- Job: stop 13 stacked wafer frames at the rear of a cassette and centre them. One piece works on each side, and one drawing should serve both.
- Datum: wafer axis (x 0, y 0, rear toward +y) and the side plate's lower edge.
- Frames: round steel rims of 200 mm radius, 1.5 mm thick, undersides at z 16.7 to 136.7, 10 mm apart. Pushed home, they must rest on the axis without sticking.
- Side plate: aluminium. The piece lies on its tooth faces at x 183.5. M3 screws stand 6.5 mm inward of them at y 102.8, z 29.7 and 129.7.
- Room: z 7.5 to 145; y up to 190.
- It must carry static from the frames to the screws.
- Dried at 60 °C after washing.
- Needed: 600 a year.

A flat stop would halt a frame but not centre it, so the front edge has a bevel at 28° to the direction of travel. Two facing bevels touch the rim at x ±176.6, y 93.9 when the frame is on the axis. The rim would stick at a friction above tan 28° = 0.53. Steel on PEEK has about 0.3.

The piece is 8 mm thick, 32 mm wide and 128 mm long, and covers z 15.7 to 143.7, past the top and bottom frames. It is symmetrical about its middle, so turned over it fits the other side. The bevel ends in a 1 mm land, which avoids a feather edge.

I mill it from 10 mm dissipative PEEK and tap two M3 holes through it. Acetal would cost less, but over 100 mm between screws and 40 K it grows about 0.35 mm more than the aluminium plate; PEEK grows about 0.1 mm more.

CAD program (OpenSCAD, mm):

```openscad
// Rear stop. The face x = 0 lies on the teeth; turned over, it serves the other side.
// y = 0 is the front edge, 82.8 behind the wafer axis; z = 0 is the middle, 79.7 above the side plate's lower edge.

$fn = 96;
eps = 0.01;

PITCH = 10;
STOP_W = 32;
STOP_H = 128;
STOP_T = 8;
STOP_LAND = 1;
STOP_ANGLE = 28;
STOP_BEVEL = (STOP_T - STOP_LAND) / tan(STOP_ANGLE);
STOP_SCREW_Y = 20;
STOP_SCREW_Z = [-5 * PITCH, 5 * PITCH];

module stop() {
    difference() {
        linear_extrude(height = STOP_H, center = true)
            polygon([
                [0, 0],
                [0, STOP_W],
                [-STOP_T, STOP_W],
                [-STOP_T, STOP_BEVEL],
                [-STOP_LAND, 0]
            ]);
        for (z = STOP_SCREW_Z)
            translate([eps, STOP_SCREW_Y, z])
                rotate([0, -90, 0])
                    cylinder(h = STOP_T + 2 * eps, r = 3 / 2);  // M3
    }
}

stop();
```
